The power switch of a small drone sits on its circuit board, inside the shell. A finger outside has to move it by 1.5 mm, and this part makes the link.

Take the board's edge as datum for depth and the shell's seam for height. The board lies from 2.6 to 3.4 mm height. The switch's slider is 1.3 mm wide, at 3.7 to 4.5 mm height, and reaches 0.85 mm out past the edge.

At the seam the shell's wall runs from 1.2 to 2.0 mm depth; going up, it leans inward by 1 mm in 30. Its opening is 5.1 mm long, from the seam up to 2.6 mm, centred on the switch's travel. Guide ribs end at heights 0 and 5.3 mm, 5.8 mm apart along the wall.

The part goes in from below before the shell is closed, and must then stay in without fixings. 60,000 a year.

Finger force is small and the part only slides, so a polypropylene injection moulding is enough.

It is a plate 0.8 mm thick and 9 mm long, set 0.1 mm off the board's edge, which leaves 0.3 mm to the shell's wall at the seam and, as the wall leans inward, 0.13 mm at the plate's top edge. From 0.1 to 5.2 mm height it fills the space between the guide ribs with 0.1 mm at each edge. The ribs keep it level and the closed shell traps it. At either end of travel the plate still overlaps the opening by about 1.2 mm, so it cannot fall out.

A fork, 1.4 mm wide and open at the top, slips over the slider from below with 0.05 mm on each side. 

The knob is 3 mm long and 2.3 mm high, and stands 1 mm out of the wall. With 1.5 mm of travel it keeps 0.3 mm to each end of the opening, so the switch itself sets the stops.

The part in CadQuery (millimetres):

```python
"""Switch cap. A slide plate with a fork for the switch, and the knob that stands through the seam.

The board's edge is at x = -10.2, with the outside toward -x, and the seam at z = 18.2; the cap slides along y."""

import cadquery as cq

SEAM = 18.2                     # where upper and lower mouldings meet
GAP = 0.1                       # between neighbouring mouldings
LEAD = 0.3                      # chamfer round the knob's outer face
BOARD_X = 10.2
BOARD_Z = 20.8
BOARD_T = 0.8
BOARD_TOP = BOARD_Z + BOARD_T
KNOB_W, KNOB_TOP, KNOB_X = 3, 20.6, -13.2
CAP_L = 9
CAP_T = 0.8
CAP_TOP = BOARD_TOP + 1.8

back, foot = -BOARD_X - GAP, SEAM + GAP

fork = (
    cq.Workplane("YZ", origin=(back, 0, 0))
    .polyline([
        (1, CAP_TOP), (0.7, BOARD_TOP + 1.3), (0.7, BOARD_TOP + GAP),
        (-0.7, BOARD_TOP + GAP), (-0.7, BOARD_TOP + 1.3), (-1, CAP_TOP),
    ])
    .close()
    .extrude(-CAP_T)
)

knob = (
    cq.Workplane("XY", origin=(KNOB_X, 0, foot))
    .box(back - KNOB_X, KNOB_W, KNOB_TOP - foot, centered=(False, True, False))
    .edges("|X").fillet(0.4)
    .faces("<X").edges().chamfer(LEAD)
)

cap = (
    cq.Workplane("XY", origin=(back - CAP_T, 0, foot))
    .box(CAP_T, CAP_L, CAP_TOP - foot, centered=(False, True, False))
    .edges("|X").fillet(0.4)
    .cut(fork)
    .union(knob)
)

result = cap
```
